Each clutch has fourteen of these friction faces, 5,600 a year. One sits on each side of a nickel-plated steel plate, 186 mm across, whose central tooth spaces reach out to 158 mm diameter. Twelve of them rub in mineral oil at up to 90 °C against smooth steel plates that cover 158.5 to 186 mm. The clamping force reaches 8.9 kN, and each rubbing face has to carry at least 33 Nm. Oil must get out from between the faces quickly when they close, and must still do so after 0.25 mm of wear.

Bronze powder suits oiled friction, and at 5,600 a year a pressing die pays. The ring is pressed, sintered on to its plate under load, then ground and grooved.

It runs from 160 to 186 mm, 1 mm clear of the tooth spaces. Its 7,065 mm², about 5,540 once grooved, see 1.6 MPa at 8.9 kN. Four V-shaped ring grooves, 0.5 mm wide at the surface, break the oil film. Twelve radial grooves, 3 mm wide, carry the oil out.

All grooves are 0.45 mm deep, so 0.2 mm is left after the allowed wear. With a thickness of 0.7 mm, 0.25 mm of bronze remains under them.

CAD program (CadQuery, mm):

```python
"""Lining."""

from math import radians, tan
import cadquery as cq

PACK_D = 186
PACK_BORE = 160
LINING_T = 0.7
OIL_GROOVES, OIL_W, OIL_ANGLE = 12, 3, 5
RILLS, RILL_ANGLE = 4, 60  # ring grooves that break the oil film
OIL_DEPTH = 0.45
RILL_RADII = [(PACK_BORE + (PACK_D - PACK_BORE) * (i + 1) / (RILLS + 1)) / 2 for i in range(RILLS)]

half = OIL_DEPTH * tan(radians(RILL_ANGLE / 2))
profile = [(PACK_BORE / 2, 0), (PACK_BORE / 2, LINING_T)]
for radius in RILL_RADII:
    profile += [
        (radius - half, LINING_T),
        (radius, LINING_T - OIL_DEPTH),
        (radius + half, LINING_T),
    ]
profile += [(PACK_D / 2, LINING_T), (PACK_D / 2, 0)]

lining = cq.Workplane("XZ").polyline(profile).close().revolve(360, (0, 0, 0), (0, 1, 0))

oil_grooves = (
    cq.Workplane("XY", origin=(0, 0, LINING_T - OIL_DEPTH))
    .polarArray((PACK_D + PACK_BORE) / 4, OIL_ANGLE, 360, OIL_GROOVES)
    .rect(PACK_D - PACK_BORE, OIL_W)
    .extrude(LINING_T)
)

result = lining.cut(oil_grooves)
```
